We need the skeleton of a robotic ichthyosaur's head, one off, which also shows the head's outline from the side. Measure from the jaw pivot, forward and up. The neck pin passes 36.5 mm behind and 76 mm above it, leaning back 10 degrees; its hinge leaf has two M2.5 screws 11.5 mm ahead of the pin, 15 mm either way along it. A standard servo (case 40 × 20 mm, tab holes 48 × 10 mm, M2.5) stands upright through the head with its shaft 22.5 mm behind and 5.5 mm above the pivot; its lead leaves at the lower end through a boot 3.6 mm thick and 4.5 mm long. The jaw turns on a 5 mm bush between cheeks 6.35 mm apart. Inside the left cheek a 4 mm screw head stands 1.6 mm proud, 20.5 mm from the pivot; it swings from 3 degrees behind straight down to 27 degrees ahead. Two M2.5 screws at 24 and 19 mm behind, 46.5 mm up, hold the steering arm. A snout of 6.35 mm sheet, whose left half laps the head, joins flush from 47 mm ahead, with M4 screws at (60.5, 39), (57.5, 22.5) and (80, 27.5). The head swings 25 degrees either way. The body's front edge, 6 mm thick, runs 4 mm behind the neck pin down to 50 mm above the jaw pivot, slants back to 47 mm behind the pivot at 22.5 mm up, and comes no farther forward below that. Neck and jaw torques peak at 0.9 N m.

Everything here mounts in one plane, so a single routed plate does the job and its edge draws the head. I choose 6 mm acetal: it fits between cheeks 6.35 mm apart with 0.175 mm on each side, it slides well if they touch, and it is thick enough to tap for the servo's screws. Above the servo's window more than 50 mm of plate remains. Bent by 0.9 N m, 50 mm gives 900 / (50 × 6² / 6) = 3 MPa.

The window has 0.3 mm of play round the case and a notch at its lower end, so that the servo goes in with its lead's boot on. From 47 mm ahead of the pivot the plate is cut to half its thickness. The snout laps this tongue and the two lie nearly flush. Beside the hinge the rear edge runs 4 mm ahead of the neck pin, which leaves room for the head to swing. Below the hinge it runs back, to 25 mm behind the pin at the foot of the throat, and there it swings out to the other side. It stays over 2 mm clear of the body through the whole swing.

CAD program (CadQuery, mm):

```python
"""Head plate. X runs forward and Y up from the robot's origin, so the jaw pivot lies at (121, 62.5). Z runs from the left face, at 0, to the right."""

import math
import cadquery as cq


def polar(radius, angle):
    return radius * math.cos(math.radians(angle)), radius * math.sin(math.radians(angle))


CLEAR = {2: 2.2, 2.5: 2.7, 3: 3.2, 4: 4.3}
CORNER = 2  # inside corners of routed plates
SERVO = dict(start=-10, end=30, width=20, tab_screw=2.5, holes=[(x, y) for x in (-14, 34) for y in (-5, 5)])
SERVO_PLAY = 0.3
LEAD_NOTCH = (4.4, 6.2)  # in a servo's window, for the boot to pass
PLATE_T = 6  # calendered sheet, 5.8 to 6.2
FACE = PLATE_T / 2
NECK = cq.Vector(84.5, 0, 138.5)
NECK_LEAN = 10
NECK_GAP = 8
HINGE_HOLES = (11.5, 15)
HEAD_HORN_Z = 106
HEAD_HORN_T = 6
HEAD_HORN_SCREWS = (97, 102)
JAW_SERVO = cq.Vector(98.5, FACE, 68)
JAW_PIVOT = (121, 62.5)
BUSH_D = 5
LAP_X = 168
NOSE_END = [(216, 97.5), (210, 73.5)]
UPPER_SCREWS = [(181.5, 101.5), (178.5, 85), (201, 90)]


def neck(along, ahead):
    """The side view of a point that lies along the neck's pin and ahead of it."""
    cos, sin = polar(1, NECK_LEAN)
    return NECK.x - along * sin + ahead * cos, NECK.z + along * cos + ahead * sin


def servo_holes(output, angle):
    """The tab screws of a standard servo whose case points along angle."""
    cos, sin = polar(1, angle)
    return [(output[0] + x * cos - y * sin, output[1] + x * sin + y * cos) for x, y in SERVO["holes"]]


def hinge_holes(way):
    return [neck(along, way * HINGE_HOLES[0]) for along in (-HINGE_HOLES[1], HINGE_HOLES[1])]


JAW_SERVO_AT = ((JAW_SERVO.x, JAW_SERVO.z), 90)
HORN_HOLES = [(x, HEAD_HORN_Z + HEAD_HORN_T / 2) for x in HEAD_HORN_SCREWS]


def outline(corners):
    """A sketch from corners (x, y, radius)."""
    points = [corner[:2] for corner in corners]
    sketch = cq.Sketch().polygon(points + points[:1])
    for x, y, radius in corners:
        sketch = sketch.reset().vertices(cq.selectors.NearestToPointSelector((x, y, 0))).fillet(radius)
    return sketch.reset()


def servo_window(output, angle, notch):
    start = SERVO["start"] - SERVO_PLAY
    length = SERVO["end"] - SERVO["start"] + 2 * SERVO_PLAY
    width = SERVO["width"] + 2 * SERVO_PLAY
    case = (
        cq.Workplane("XY", origin=(start, 0, 0))
        .box(length, width, PLATE_T, centered=(False, True, False))
        .edges("|Z")
        .fillet(CORNER)
    )
    lead = (
        cq.Workplane("XY", origin=(start, 0, 0))
        .box(2 * notch[1], notch[0], PLATE_T, centered=(True, True, False))
        .edges("|Z")
        .fillet(CORNER)
    )
    return case.union(lead).rotate((0, 0, 0), (0, 0, 1), angle).translate((*output, 0))


def through(d, points):
    """Holes square through a plate."""
    return cq.Workplane("XY").pushPoints(points).circle(d / 2).extrude(PLATE_T)


crown = [(*neck(30, NECK_GAP / 2), 3), (101, 165, 45), (152, 128.5, 42), (170, 125, 35), (195, 106, 60), (*NOSE_END[0], 1)]
palate = [(*NOSE_END[1], 1), (192, 74.5, 60), (165, 70.5, 40), (137, 74, 3), (129, 54, 7), (113, 50, 4), (112, 26.5, 4), (78, 28, 2), (78, 61, 50), (83, 100, 10), (*neck(-25, NECK_GAP / 2), 6)]
lap = cq.Workplane("XY", origin=(LAP_X, 0, 0)).box(100, 300, FACE, centered=(False, True, False))

result = (
    cq.Workplane("XY")
    .placeSketch(outline(crown + palate))
    .extrude(PLATE_T)
    .cut(servo_window(*JAW_SERVO_AT, LEAD_NOTCH))
    .cut(lap)
    .cut(through(SERVO["tab_screw"], servo_holes(*JAW_SERVO_AT)))
    .cut(through(CLEAR[2.5], hinge_holes(1) + HORN_HOLES))
    .cut(through(CLEAR[4], UPPER_SCREWS))
    .cut(through(BUSH_D, [JAW_PIVOT]))
)
```
